This part stands a rocket engine on a spacecraft's top deck and passes its thrust down.
- The engine pushes with 489 N along its axis and weighs 3.8 kg; transport gives 2.5 g across.
- Its flange, 144 mm across, must lie 140 mm above the deck. It has six M5 threads, 10 mm deep, on a radius of 60 mm.
- Below that flange a round valve body of 84 mm hangs into the part.
- The deck has eight M5 inserts on a radius of 214 mm, the first at 22.5° from the engine's first screw.
- A vent pipe stands outside and leans inward as it rises, so stay within a radius of 250 mm at the deck, narrowing to 205 mm at the height of the engine's flange.
- One a year, used in vacuum.

A ring of six screws must be joined to a wider ring of eight, with the middle left open. A cone does that with its wall in plain compression, where four legs would bend the engine's flange between them. One piece a year can be spun over a simple mandrel, from 5052-H32, which forms well.

The wall runs from a radius of 78 mm at the top to 192 at the foot, with flat flanges at both ends and 9 mm radii between, so that the sheet flows round the mandrel. The top has a 90 mm opening, 3 mm clear of the valve body all round. The foot reaches a radius of 228 mm, 14 beyond its screws.

Thrust hardly loads the 2.5 mm wall: 489/(2π × 78 × 2.5 × sin 50°) = 0.5 MPa. An M5 × 12 screw through that thickness has 9.5 mm left for the engine's 10 mm threads.

All fourteen holes are 5.5 mm, drilled in a jig after spinning.

The model, in CadQuery:

```python
"""Thrust cone."""

import math
import cadquery as cq

CONE_TOP_R, CONE_R, CONE_FLANGE_R, CONE_H, CONE_T, CONE_SCREW_R = 78, 192, 228, 140, 2.5, 214
ENGINE_SCREW_R = 60
CLEAR = {2: 2.4, 3: 3.4, 4: 4.5, 5: 5.5, 6: 6.6, 8: 9, 12: 13, 24: 25}
BORE_R = 45
BEND_R = 9


def polar(r, angle):
    return r * math.cos(math.radians(angle)), r * math.sin(math.radians(angle))


def circle_of(r, count, start=0):
    return [polar(r, start + 360 * k / count) for k in range(count)]


CONE_SCREWS = circle_of(CONE_SCREW_R, 8, 22.5)
ENGINE_SCREWS = circle_of(ENGINE_SCREW_R, 6)

# Both bends turn by the slope of the cone wall
slope = math.degrees(math.atan2(CONE_H - CONE_T, CONE_R - CONE_TOP_R))
setback = BEND_R * math.tan(math.radians(slope / 2))


def top_bend(r, turn):
    """Point on the bend between the top and the wall."""
    x, z = polar(r, 90 - turn)
    return CONE_TOP_R - setback + x, CONE_H - CONE_T - BEND_R + z


def flange_bend(r, turn):
    """Point on the bend between the wall and the flange."""
    x, z = polar(r, 90 - turn)
    return CONE_R + setback - x, BEND_R - z


shell = (
    cq.Workplane("XZ")
    # inside
    .moveTo(BORE_R, CONE_H - CONE_T)
    .lineTo(*top_bend(BEND_R, 0))
    .threePointArc(top_bend(BEND_R, slope / 2), top_bend(BEND_R, slope))
    .lineTo(*flange_bend(BEND_R, slope))
    .threePointArc(flange_bend(BEND_R, slope / 2), flange_bend(BEND_R, 0))
    .lineTo(CONE_FLANGE_R, 0)
    # outside
    .lineTo(CONE_FLANGE_R, CONE_T)
    .lineTo(*flange_bend(BEND_R - CONE_T, 0))
    .threePointArc(flange_bend(BEND_R - CONE_T, slope / 2), flange_bend(BEND_R - CONE_T, slope))
    .lineTo(*top_bend(BEND_R + CONE_T, slope))
    .threePointArc(top_bend(BEND_R + CONE_T, slope / 2), top_bend(BEND_R + CONE_T, 0))
    .lineTo(BORE_R, CONE_H)
    .close()
    .revolve(360, (0, 0, 0), (0, 1, 0))
)

holes = (
    cq.Workplane("XY")
    .pushPoints(CONE_SCREWS + ENGINE_SCREWS)
    .circle(CLEAR[5] / 2)
    .extrude(CONE_H)
)

result = shell.cut(holes)
```
